In the hip joint of an artificial leg, two short links side by side guide the front of the pelvic head. Each joins two parallel hardened pins, 7.98 mm in diameter and 28 mm apart, which must slide in by hand and then neither turn nor shift; each pin has a flat 3.6 mm from its axis and 4.8 mm wide, centred 9.5 mm from the joint's mid-plane. Measured from that plane, a damper's eye fills the first 5.8 mm and a bush flange starts at 13.2 mm, while at full bend a coil spring comes within 8.8 mm of the line through the pins. The pair carries up to 2.5 kN along its length, either way, in rain and sweat, and 600 links are needed a year.

The space between eye and flange is 7.4 mm, so I make the link 7 mm thick and centre it on the pins' flats, with 0.2 mm free on each side. It is milled from 7075 plate. Left bare, that would pit in sweat, most of all against the steel pins, so the link is anodised all over, 10 µm thick, and sealed; this narrows the holes by about 0.01 mm, and the 7.98 mm pins still slide in. Both 8 mm holes are reamed in one set-up, which keeps them parallel and 28 mm apart.

A press fit would stop the pins sliding in by hand. Instead an M4 thread runs into each hole from the link's long edge, for a set screw that stands on the pin's flat and stops both turning and sliding. It goes in with threadlocker, as the load to and fro would work a dry screw loose.

The ends have a radius of 8 mm, which leaves 0.8 mm to the spring. The weakest section is across a hole and its thread: 28 mm² on one side and 12 mm² on the other. Each link takes half of 2.5 kN, and each side of the hole half of that: 625 N, or 52 MPa beside the thread. That is about a tenth of the yield strength of 7075-T6, so the pins and the spring set the size and strength does not.

The part in CadQuery (millimetres):

```python
"""Front link, lying on a side face at z = 0, with the pins along z at x = 0 and x = 28.

The joint's mid-plane is 6 mm below z = 0 for one link of the pair and 13 mm above it for the other.
"""

import cadquery as cq

FRONT_LINK = 28
FRONT_LINK_R = 8
FRONT_LINK_THICK = 7
PIN_D = 8  # as reamed; anodising all over, 10 µm thick, then narrows the holes by about 0.01
LINK_GRUB = (4, 4)  # goes in with threadlocker
FRONT_LINK_HOLES = [(x, 0) for x in (0, FRONT_LINK)]

link_grub_holes = (
    cq.Workplane("XZ", origin=(0, FRONT_LINK_R, FRONT_LINK_THICK / 2))
    .pushPoints(FRONT_LINK_HOLES)
    .circle(LINK_GRUB[0] / 2)
    .extrude(FRONT_LINK_R - 3)
)

link = (
    cq.Workplane("XY")
    .center(FRONT_LINK / 2, 0)
    .slot2D(FRONT_LINK + 2 * FRONT_LINK_R, 2 * FRONT_LINK_R)
    .extrude(FRONT_LINK_THICK)
    .faces(">Z")
    .workplane(origin=(0, 0, 0))
    .pushPoints(FRONT_LINK_HOLES)
    .cskHole(PIN_D, PIN_D + 0.6, 90)
    .cut(link_grub_holes)
)

result = link
```
